When a small indoor quadcopter drifts into a wall, this part must touch first. One covers both rotors on a side. Datum: the floor under the aircraft's centre, z up.

- Rotors: axes at x = 65, y = ±39; 75 mm across; blades between z = 45 and 49, their undersides rising to 47 at the tips. The propellers press onto their shafts from above.
- Motor cups on the same axes: radius 8.2, top at z = 35.7. Their arms arrive from the body at 28 degrees to x and leave the outer side free.
- Each cup has two catches, 3 mm wide and 0.7 mm proud, 63 degrees either side of the arm's outward line, with flat undersides at z = 28. A ledge at z = 24 stops anything pushed down the cup.
- Impact: 167 g at 1.5 m/s, or 0.19 J.
- Pupils fit and remove it without tools.
- The other side uses the same part, turned half a turn.
- Limits: x = 125, y = ±95, z = 65.

Make 10,000 a year.

The part has to spring over catches and take knocks, which suits moulded PA6.

A single rail, 2.8 mm wide and 3.4 mm high, runs round the outer side of both rotors at 46 mm outer radius. That leaves 5.7 mm to the tips in plan. It dips inward between the rotors.

Each cup gets a C-shaped collar, 1.3 mm thick at the top and just under 1 mm at the foot, that wraps 210 degrees and stays open toward the arm. Two windows snap over the catches, and a finger tab at each end spreads the collar for removal. The collars slide on and off from above and the struts lie under the blades, so both propellers must be off first; whether pupils can pull them off by hand still needs a trial. Slides form the windows.

Two struts a collar pass more than 8 mm under the blades, then turn up outside them to the rail. An arc and a short spoke brace them at 21 mm radius. The part is symmetric front to back, so half a turn fits it to the other side. The 0.19 J impact still needs a test.

CAD program (build123d, mm):

```python
"""Guard."""

import math
from build123d import *

MOTOR_X, MOTOR_Y = 65, 39
POD_ANGLE = 28  # the arm's angle to x; cup and collar are centred on this line
DRAFT = 0.6
KEEL_Z = 24
CUP_R = 8.2
BARB_ANGLE, BARB_W, BARB_H, BARB_Z = 63, 3, 0.7, 28
GUARD_R, RAIL_W, RAIL_H = 46, 2.8, 3.4
RAIL_END_ANGLE, RAIL_DIP_R, RAIL_TILT, GUARD_TOP = 93, 60, 4, 55
COLLAR_R, COLLAR_T, COLLAR_TOP, COLLAR_WRAP, TAB_R = CUP_R, 1.3, 36.7, 105, 12.4
STRUT_SPREAD, STRUT_W, STRUT_T = 40, 3.0, 2.5
STRUT_KNEE, STRUT_RISE, STRUT_BEND_R, STRUT_LEAN = (41.3, 38.8), 13, 6, 7
BRACE_R, BRACE_W, BRACE_T = 21, 2.0, 1.7


def slope(degrees):
    return math.tan(math.radians(degrees))


def polar(r, degrees):
    return r * math.cos(math.radians(degrees)), r * math.sin(math.radians(degrees))


def pad(x0, x1, y0, y1, z0, z1, draft=DRAFT, r=0):
    """A block that has its sizes at z0 and leans in toward z1."""
    lean = abs(z1 - z0) * slope(draft)
    with BuildPart() as block:
        for z, less in ((z0, 0), (z1, lean)):
            with BuildSketch(Plane.XY.offset(z)):
                with Locations(((x0 + x1) / 2, (y0 + y1) / 2)):
                    if r:
                        RectangleRounded(abs(x1 - x0) - 2 * less, abs(y1 - y0) - 2 * less, r - less)
                    else:
                        Rectangle(abs(x1 - x0) - 2 * less, abs(y1 - y0) - 2 * less)
        loft(ruled=True)
    return block.part


def turned(points, arc=360):
    """A profile of (radius, z) revolved about z, from the x axis on."""
    with BuildPart() as body:
        with BuildSketch(Plane.XZ):
            with BuildLine():
                Polyline(*points, close=True)
            make_face()
        revolve(axis=Axis.Z, revolution_arc=arc)
    return body.part


def pod(sx=1, sy=1):
    """The place of a motor cup; its x points outward along the arm."""
    return Pos(sx * MOTOR_X, sy * MOTOR_Y) * Rot(0, 0, sy * (90 - sx * (90 - POD_ANGLE)))


RAIL_R = GUARD_R - RAIL_W / 2


def rail_plane():
    return Plane((MOTOR_X, 0, GUARD_TOP - RAIL_H / 2 - 0.15), x_dir=(1, 0, -slope(RAIL_TILT)), z_dir=(slope(RAIL_TILT), 0, 1))


def strut_line(sink=0.0):
    """The upper face of a strut, in the plane through the motor's axis."""
    r, z = STRUT_KNEE
    points = [(COLLAR_R + 0.3, COLLAR_TOP - sink), (STRUT_RISE, COLLAR_TOP - sink), (r + sink, z - sink), (r + sink + 16 * slope(STRUT_LEAN), z + 16)]
    with BuildLine(Plane.XZ) as line:
        FilletPolyline(*points, radius=STRUT_BEND_R + sink)
    return line.wire()


def strut_section(plane, width, depth):
    """Flat above and round below."""
    with BuildSketch() as section:
        Polygon((-width / 2, 0), (-width / 2 + depth * slope(8), -depth), (width / 2 - depth * slope(8), -depth), (width / 2, 0), align=None)
        fillet(section.vertices().group_by(Axis.Y)[0], width * 0.3)
    return plane * section.face()


def collar_window(side, reach=2.5):
    """The window for a catch; it runs along the product's y (side 1) or x (side -1), as its slide does."""
    way = 45 + 45 * side - POD_ANGLE
    skew = math.radians(abs(side * BARB_ANGLE - way))
    with BuildPart() as window:
        with BuildSketch(Plane.YZ.offset(-2)):
            with Locations((0, BARB_Z - 0.25)):
                Rectangle(BARB_W * math.cos(skew) + BARB_H * math.sin(skew) + 0.25, 3.9, align=(Align.CENTER, Align.MIN))
        extrude(amount=2 + reach, taper=-DRAFT)
    return Pos(*polar(CUP_R + BARB_H / 2, side * BARB_ANGLE)) * Rot(0, 0, way) * window.part


start = Plane((COLLAR_R + 0.3, 0, COLLAR_TOP), x_dir=(0, 1, 0), z_dir=(1, 0, 0))
brace_z = COLLAR_TOP + (BRACE_R - STRUT_RISE) * (STRUT_KNEE[1] - COLLAR_TOP) / (STRUT_KNEE[0] - STRUT_RISE) - 0.05
with BuildPart() as strut:
    sweep(strut_section(start, STRUT_W, STRUT_T), strut_line())
with BuildPart() as spoke:
    sweep(strut_section(start, BRACE_W, BRACE_T - 0.1), strut_line())
    Cylinder(BRACE_R, 100, mode=Mode.INTERSECT)
with BuildPart() as brace:
    revolve(strut_section(Plane.XZ.shift_origin((BRACE_R, 0, brace_z)), BRACE_W, BRACE_T), Axis.Z, 2 * STRUT_SPREAD)
with BuildPart() as clip:
    lean = (COLLAR_TOP - KEEL_Z) * slope(0.8)
    add(Rot(0, 0, -COLLAR_WRAP) * turned([(COLLAR_R, COLLAR_TOP), (COLLAR_R + lean - 0.01, KEEL_Z + 0.3), (COLLAR_R + lean + 0.2, KEEL_Z), (COLLAR_R + COLLAR_T - lean, KEEL_Z), (COLLAR_R + COLLAR_T, COLLAR_TOP)], 2 * COLLAR_WRAP))
    for side in (1, -1):
        add(Rot(0, 0, side * (COLLAR_WRAP - 2)) * pad(COLLAR_R + 0.2, TAB_R, -0.7, 0.7, COLLAR_TOP, KEEL_Z, r=0.55))  # finger tab
        add(collar_window(side), mode=Mode.SUBTRACT)
        add(Rot(0, 0, side * STRUT_SPREAD) * strut.part)
    add([spoke.part, Rot(0, 0, -STRUT_SPREAD) * brace.part])
with BuildPart() as rail:
    dip = math.degrees(math.asin(MOTOR_Y / (RAIL_R + RAIL_DIP_R)))
    on = lambda angle, side: (polar(RAIL_R, angle)[0], side * (MOTOR_Y + polar(RAIL_R, angle)[1]))
    with BuildLine(rail_plane()) as path:
        ThreePointArc(on(RAIL_END_ANGLE, 1), on(30, 1), on(-dip, 1))
        RadiusArc(on(-dip, 1), on(-dip, -1), -RAIL_DIP_R)
        ThreePointArc(on(-dip, -1), on(30, -1), on(RAIL_END_ANGLE, -1))
    with BuildSketch(Plane(path.wire() @ 0, x_dir=rail_plane().z_dir, z_dir=path.wire() % 0)):
        SlotOverall(RAIL_H, RAIL_W)
    sweep(path=path.wire())
with BuildPart() as guard:
    add([pod() * clip.part, (pod() * clip.part).mirror(Plane.XZ)])
    split(bisect_by=rail_plane().offset(0.1), keep=Keep.BOTTOM)
    add(rail.part)

result = guard.part
```
